A robot arm of 24 kg with a 5 kg load stands on this foot, which must take 207 N m in twist or tilt and let the arm's supply wires and a plug pair lie inside. With the datum on the table at the arm's axis, the table offers four M8 screws, which also carry the protective earth to the arm, on a 150 mm circle at 45° and two 6 mm dowels standing 8 mm high at x ±75; the first joint's seat plane is at z 47.5, where a plate 108.9 mm across and 5 mm deep sinks in, held by ten M5 bolts on a 96 mm circle from 18°, with a small radial screw at 8°. A cable socket with an M16 body enters from −x at z 29; 150 are needed each year, for indoor use.

Nearly every surface is round, so the foot is turned from thick 6061-T6 tube, then milled and anodised black. The seats under the four M8 heads are left bare, because anodising insulates and the arm is earthed through these screws.

The barrel is 114 mm outside and 80 mm inside. Its 17 mm wall has room for the M5 threads, and the bore for wires and plugs. A recess of 109 × 5 mm centres the joint's plate, and a notch at 8° lets the radial screw pass. The threads are 9.5 mm deep.

The flange is 172 mm across and 15 mm thick, sunk to 8 mm under the M8 heads. Tilting by 207 N m over the 106 mm between screw rows puts about 1 kN on each screw, well within an M8.

One dowel hole is round. The other is a slot along x, so an error in the dowels' spacing does not force the foot. The socket gets a 24 mm flat. Its hole passes between two M5 threads with nearly 5 mm of metal on each side.

The part in CadQuery (millimetres):

```python
"""Base. z = 0 is the first joint's seat plane; the table lies at z = -47.5."""

import math
import cadquery as cq

SHOULDER_HEIGHT = 122

# The large joint module
PORT_Z = 74.5
PORT_D = 114
PILOT = 109  # the output flange's diameter, and the port's recess
PLATE = 5  # depth of that recess
BOLT = (5, 14, 96)  # coupling: thread, length, circle
WASHER = (9, 2)  # captive on that bolt: outside, thickness

BOLTS = 10
KEY_ANGLE = 8
LEAD_IN = 0.5
BASE_D, BASE_FLANGE, BASE_CIRCLE, BASE_SEAT, BASE_BORE, SOCKET_Z = 172, 15, 150, 8, 80, 29
BASE_HEIGHT, DOWEL = SHOULDER_HEIGHT - PORT_Z, (6, 16)
DOWEL_HOLE = 6.01
PITCH = 0.8  # M5
CLEAR = 9  # M8


def broken(corners):
    """A profile in which each corner with a third number is chamfered by that much."""
    profile = []
    for k, (r, z, *size) in enumerate(corners):
        if not size:
            profile.append((r, z))
            continue
        for other in (corners[k - 1], corners[(k + 1) % len(corners)]):
            share = size[0] / math.dist((r, z), other[:2])
            profile.append((r + (other[0] - r) * share, z + (other[1] - z) * share))
    return profile


foot = -BASE_HEIGHT
base_profile = broken([
    (BASE_BORE / 2, foot),
    (BASE_D / 2, foot, LEAD_IN),
    (BASE_D / 2, foot + BASE_FLANGE, 2),
    (PORT_D / 2, foot + BASE_FLANGE, 1.5),
    (PORT_D / 2, 0),
    (PILOT / 2, 0, LEAD_IN),
    (PILOT / 2, -PLATE),
    (BASE_BORE / 2, -PLATE),
])
base = cq.Workplane("XZ").polyline(base_profile).close().revolve(360, (0, 0, 0), (0, 1, 0))

key_notch = (
    cq.Workplane("XY", origin=(PILOT / 2 - 1, 0, -PLATE))
    .box((PORT_D - PILOT) / 2 + 2, 2.1, PLATE, centered=(False, True, False))
    .rotate((0, 0, 0), (0, 0, 1), KEY_ANGLE)
)
base = base.cut(key_notch)

# blind threads, with their core holes three pitches deeper
bolt_depth = round(BOLT[1] - WASHER[1] - PLATE) + BOLT[0] / 2
bolt_places = cq.Workplane("XY", origin=(0, 0, -PLATE)).polarArray(BOLT[2] / 2, 180 / BOLTS, 360, BOLTS)
threads = bolt_places.circle(BOLT[0] / 2).extrude(-bolt_depth)
cores = bolt_places.circle((BOLT[0] - PITCH) / 2).extrude(-bolt_depth - 3 * PITCH)
base = base.cut(threads).cut(cores)

# a hole and a slot for the table's dowels
table = cq.Workplane("XY", origin=(0, 0, foot))
dowel_depth = DOWEL[1] / 2 + 1
dowel_hole = table.center(-BASE_CIRCLE / 2, 0).circle(DOWEL_HOLE / 2).extrude(dowel_depth)
dowel_slot = (
    cq.Workplane("XY", origin=(BASE_CIRCLE / 2, 0, foot))
    .slot2D(2 + DOWEL_HOLE + 0.01, DOWEL_HOLE + 0.01)
    .extrude(dowel_depth)
)
base = base.cut(dowel_hole).cut(dowel_slot)

base = (
    base.copyWorkplane(cq.Workplane("XY", origin=(0, 0, foot + BASE_FLANGE)))
    .polarArray(BASE_CIRCLE / 2, 45, 360, 4)
    .cboreHole(CLEAR, 15, BASE_FLANGE - BASE_SEAT)
)

socket_origin = (1.5 - PORT_D / 2, 0, SOCKET_Z - BASE_HEIGHT)
socket_seat = cq.Workplane("YZ", origin=socket_origin).circle(24 / 2).extrude(-5)
socket_hole = cq.Workplane("YZ", origin=socket_origin).circle(16 / 2).extrude(20)
base = base.cut(socket_seat).cut(socket_hole)

result = base
```
